The base of a belt-driven table axis, lying on the deck of a soldering robot. 600 a year.

- Datum: centre line (x), front locating pin (y), deck surface (z).
- 6 mm pins stand 4.5 mm out of the deck at y = 0 and 381.
- Two 12 mm rails, 400 long, at x = ±26, centred on y = 190, seated at z = 5; M3 screws every 25 mm.
- A 57 mm stepper hangs below at y = -89, flange at z = 0: pilot 38.1, holes on a 47.14 square.
- The idler's slide at y = 428.5 must move 6 mm toward the motor and 3 mm away.
- Bumper blocks face the carriage at x = -27, y = -50 and 430.
- A home sensor stands on the web, on two M3 screws at x = 37.5, y = -85 and -67; its lead goes down through a 10 mm hole in the deck at x = 34, y = -38.
- End plates close it at y = -132 and 444.
- The carriage passes outside x = ±59 and above z = 14.
- A hatch edge slides along the deck outside x = 52.5, on either side.
- Load: 10 kg of work at 600 mm/s, belt force up to 125 N.

At 600 a year and 576 mm each, this is 346 m of one section, so I extrude it in 6063. The section is a shallow channel: a 5 mm web that carries everything, and side walls 13 mm tall that stay 1 mm below the carriage. Ports on the web, 10 mm inside the walls, take the end plates' M4 screws.

Two low ribs in the section become the rails' shoulders. They are milled together with the rail seats, so both rails lie straight and parallel, and they are cut away beyond the rail ends. Motor bore and idler slots follow in the same set-up. The 5 mm web gives the rails' M3 screws nine threads.

The front pin has a round hole and the rear one a slot along y, so the pins' spacing cannot force the bed. Eight M4 screws hold it to the deck. A rebate 6 mm wide and 0.5 mm high under both edges lets the hatch slide, so one bed serves left and right.

The model, in build123d:

```python
"""Y bed. Here y = 0 lies 175 mm in front of the front locating pin; x and z run from the brief's datum."""

from build123d import *

T3 = 3.04
T13 = 12.7
PITCH = {3: 0.5, 4: 0.7, 5: 0.8, 6: 1, 8: 1.25}
CLEAR = {3: 3.4, 4: 4.5, 5: 5.5, 6: 6.6, 8: 9}
COUNTERBORE = {3: 6.2, 4: 7.8, 5: 9.5, 6: 11}
TIGHT = 0.02
DOWEL_D = 6  # ISO 2338
DOWEL_SLIP = DOWEL_D + TIGHT
RIGHT = (1, 0, 0)
BACK = (0, 1, 0)
FRONT = (0, -1, 0)
UP = (0, 0, 1)
DOWN = (0, 0, -1)
BOTH = (-1, 1)


def grid(xs, ys):
    return [(x, y) for x in xs for y in ys]


def corners(across, along, x=0, y=0):
    return grid((x - across / 2, x + across / 2), (y - along / 2, y + along / 2))


def row(pitch, count, middle=0):
    return [middle + pitch * (k - (count - 1) / 2) for k in range(count)]


REAR_Y = 622
CROSS_Y = (175, 556)
SENSOR_WAY_D = 10
WEB_T = 5
NEMA23_HOLES = corners(47.14, 47.14)
NEMA23_PILOT = 38.1
IDLER_KEY = (14, 10)
IDLER_LOCKS = [(-8, -15.5), (-8, 15.5)]
SLACK, TAKE_UP = 6, 3  # the idler's way toward the motor, to put the belt on, and away from it
CLAMP_L = 24
BUMPER_H = 15
END_STOP_SCREWS = (-7.5, 7.5)
LOW_STOP = (16, T13)
SENSOR_SCREWS = [(-9, -4), (9, -4)]
SENSOR_AHEAD = 17
RAIL12 = dict(w=12, h=8, pitch=25, m=3, sink=4.5, step=1.2, top=13, gap=3, wide=27, long=45.4, holes=corners(20, 20), deep=3.5)
Y_FRONT = 40
Y_W = 116
Y_H = 30
Y_WALL = 2.5
Y_START, Y_END = Y_FRONT + T3, REAR_Y - T3
Y_HOME = 195
Y_TRAVEL = 340
BED_WALL_Z = 13
BED_REBATE = (6, 0.5)
BED_RIB = 2.5
BED_PORT = (44.5, 7.5)
Y_RAIL_X, Y_RAIL_L, Y_RAIL_MID = 26, 400, Y_HOME + Y_TRAVEL / 2
Y_RAIL_SCREWS = grid((-Y_RAIL_X, Y_RAIL_X), row(RAIL12["pitch"], 16, Y_RAIL_MID))
Y_MOTOR, Y_SPAN = 86, 517.5
BED_SCREWS = grid((-36.5, 36.5), (70, 260, 440, 585))
SADDLE_L = 110
Y_SENSOR, Y_SENSOR_WAY = (33.5, Y_HOME - SADDLE_L / 2 - CLAMP_L - SENSOR_AHEAD), (34, 137)
Y_STOPS = [(-27, Y_RAIL_MID + s * ((Y_TRAVEL + SADDLE_L) / 2 + BUMPER_H)) for s in BOTH]


def block(xs, ys, zs, mode=Mode.ADD):
    with Locations((sum(xs) / 2, sum(ys) / 2, sum(zs) / 2)):
        Box(abs(xs[1] - xs[0]), abs(ys[1] - ys[0]), abs(zs[1] - zs[0]), mode=mode)


def span(width, middle=0):
    return middle - width / 2, middle + width / 2


def spots(way, level, points):
    """Places on a face that looks along `way` and lies at `level`; the points give the other two coordinates."""
    axis = [abs(v) for v in way].index(1)
    return [Plane((*p[:axis], level, *p[axis:]), x_dir=BACK if axis == 0 else RIGHT, z_dir=way).location for p in points]


def drill(places, d, depth):
    with Locations(*places):
        Cylinder(d / 2, depth, align=(Align.CENTER, Align.CENTER, Align.MAX), mode=Mode.SUBTRACT)


def countersink(places, d, mouth):
    with Locations(*places):
        Cone(d / 2, mouth / 2, (mouth - d) / 2, align=(Align.CENTER, Align.CENTER, Align.MAX), mode=Mode.SUBTRACT)


def tap(places, m, depth, blind=False):
    drill(places, m, depth)
    if blind:
        drill(places, m - PITCH[m], depth + 3 * PITCH[m])


def clearance(places, m, depth, sunk=0, flush=False):
    drill(places, CLEAR[m], depth)
    if sunk:
        drill(places, COUNTERBORE[m], sunk)
    if flush:
        countersink(places, CLEAR[m], 2.24 * m)


def window(xs, ys, radius, mode=Mode.SUBTRACT):
    with Locations((sum(xs) / 2, sum(ys) / 2)):
        RectangleRounded(abs(xs[1] - xs[0]), abs(ys[1] - ys[0]), radius, mode=mode)


def ports(points, m, boss=0):
    """Screw ports of an extrusion, at the tap's core size."""
    with Locations(*points):
        if boss:
            Circle(boss)
        Circle((m - PITCH[m]) / 2, mode=Mode.SUBTRACT)


def drive_seats(motor, centres):
    """The NEMA 23 face on the back of a web, and the slots of the idler slide; x runs from the motor to the idler."""
    drill([motor], NEMA23_PILOT + 0.1, WEB_T)
    tap([motor * place for place in spots(DOWN, -WEB_T, NEMA23_HOLES)], 5, 2 * WEB_T)
    with BuildSketch(motor * Pos(centres + (TAKE_UP - SLACK) / 2, 0), mode=Mode.PRIVATE) as slots:
        SlotOverall(IDLER_KEY[0] + SLACK + TAKE_UP, IDLER_KEY[1] + 0.2)
        with Locations(*IDLER_LOCKS):
            SlotCenterToCenter(SLACK + TAKE_UP, CLEAR[4])
    extrude(slots.sketch, -WEB_T, mode=Mode.SUBTRACT)


def sensor_holes(place):
    return [place * Pos(hole) for hole in SENSOR_SCREWS]


def pair(point):
    return [(s * point[0], point[1]) for s in BOTH]


def stop_holes(faces):
    """The screws of two low end stops that face each other."""
    return [(x + side, y + s * LOW_STOP[1] / 2) for s, (x, y) in zip(BOTH, faces) for side in END_STOP_SCREWS]


def bed_section():
    half = Y_W / 2 - 1
    with BuildSketch(Plane.XZ.offset(-Y_START)) as section:
        window(span(2 * half), (0, BED_WALL_Z), 0.5, Mode.ADD)
        window(span(2 * (half - Y_WALL)), (WEB_T, Y_H), 1.5)
        for x, z in pair(BED_PORT):
            window(span(7.4, x), (0.5, z + 3.7), 3, Mode.ADD)
        with Locations(*pair((Y_RAIL_X - (RAIL12["w"] + BED_RIB) / 2, WEB_T))):  # datum shoulders of the rails
            Rectangle(BED_RIB, 2 * RAIL12["step"])
        with Locations(*pair((half, 0))):  # rebates for the deck's hatch
            Rectangle(2 * BED_REBATE[0], 2 * BED_REBATE[1], mode=Mode.SUBTRACT)
        ports(pair(BED_PORT), 4)
    return section.sketch


QUARTER = Rot(0, 0, 90)
Y_DRIVE = Pos(0, Y_MOTOR, WEB_T) * QUARTER
Y_SENSOR_SEAT = Pos(*Y_SENSOR, WEB_T) * QUARTER

with BuildPart() as bed:
    extrude(bed_section(), Y_END - Y_START, dir=BACK)
    for ys in zip((Y_START, Y_END), span(Y_RAIL_L, Y_RAIL_MID)):
        block(span(2 * Y_RAIL_X), ys, (WEB_T, BED_WALL_Z), Mode.SUBTRACT)
    drive_seats(Y_DRIVE, Y_SPAN)
    with BuildSketch():  # a hole and a slot for the locating pins
        with Locations((0, CROSS_Y[0])):
            Circle(DOWEL_SLIP / 2)
        with Locations((0, CROSS_Y[1])):
            SlotCenterToCenter(3, DOWEL_SLIP, rotation=90)
    extrude(amount=WEB_T, mode=Mode.SUBTRACT)
    tap(spots(FRONT, Y_START, pair(BED_PORT)) + spots(BACK, Y_END, pair(BED_PORT)), 4, 10)
    tap(spots(UP, WEB_T, Y_RAIL_SCREWS) + sensor_holes(Y_SENSOR_SEAT), 3, WEB_T)
    tap(spots(UP, WEB_T, stop_holes(Y_STOPS)), 4, WEB_T)
    clearance(spots(UP, WEB_T, BED_SCREWS), 4, WEB_T)
    drill(spots(UP, WEB_T, [Y_SENSOR_WAY]), SENSOR_WAY_D, WEB_T)

result = bed.part
```
